Background: on a robot gripper, the fixed side of each clamp's jaw is set by a shim between two bolted seats. The same row of holes is used once more, under a locating pin's angle. That makes five per gripper and 30 a year.

Requirements, from the middle of the row:
- The gap is 3 mm; the narrower seat is 22 mm wide.
- On the clamps, the heads of other M8 screws stand on both sides of this seat, 2 mm higher than it, in the way of anything that slides in sideways.
- M8 screws pass at ±19 mm, and 6 mm dowels at ±6.5 mm.
- Each screw clamps with about 12 kN.
- A fitter must be able to change the shim on the gripper with the screws only loosened and the dowels left in place.
- It must not rust, or raise burrs on the seats.

A shim with round holes would mean taking the joint apart. So this one has four open slots on one long edge: the fitter loosens the screws by two turns, opens the gap by 2.5 mm to 5.5 mm, and slides it in sideways, over the heads beside the seat and past screws and dowels. Once tightened, it is trapped.

The slots are 9 mm wide for the screws and 6.6 mm for the dowels. They end in a half-round at the middle of the width, so the closed side still joins all the tongues. The thinnest tongue, at the ends, is 3.5 mm.

The outline is 54 x 22 mm, as wide as the seat. About 750 mm² is left to bear, so 24 kN presses with 32 MPa, and the thickness stays put.

It is laser-cut from 3 mm stainless sheet, which needs no paint or plating that would change the thickness. Tumbling takes off the burrs.

The model, in FreeCAD:

```python
"""Support shim."""

import FreeCAD as App
import Part
from FreeCAD import Vector

RIGHT = Vector(1, 0, 0)
CLEARANCE = {4: 4.5, 5: 5.5, 6: 6.6, 8: 9, 10: 11}
SHIM = 3
LONG_SCREWS = 19
LONG_DOWELS = 6.5
SHIM_WIDE = 22
LONG_SHIM = 54


def long_row(centre, along):
    """Screw, dowel, dowel, screw: the screws' places and the dowels'."""
    c, a = Vector(centre), Vector(along)
    return [c - a * LONG_SCREWS, c + a * LONG_SCREWS], [c - a * LONG_DOWELS, c + a * LONG_DOWELS]


def slot(point, wide, thick):
    """A slot with its round end about the point, running out along +y."""
    r = wide / 2
    left, right = point + Vector(-r, 0, 0), point + Vector(r, 0, 0)
    out = Vector(0, SHIM_WIDE, 0)
    end = Part.Arc(left, point + Vector(0, -r, 0), right).toShape()
    sides = Part.makePolygon([right, right + out, left + out, left])
    return Part.Face(Part.Wire([end] + sides.Edges)).extrude(Vector(0, 0, thick))


def shim(length, row, thick):
    """Open slots let it slide in without taking the block off."""
    plate = Part.makeBox(length, SHIM_WIDE, thick, Vector(-length / 2, -SHIM_WIDE / 2, 0))
    corners = [e for e in plate.Edges if abs(e.CenterOfMass.z - thick / 2) < 1e-6]
    plate = plate.makeFillet(1, corners)
    slots = []
    for points, wide in zip(row, (CLEARANCE[8], CLEARANCE[6])):
        slots += [slot(p, wide, thick) for p in points]
    return plate.cut(slots)


result = shim(LONG_SHIM, long_row(Vector(0, 0, 0), RIGHT), SHIM)
Part.show(result)
```
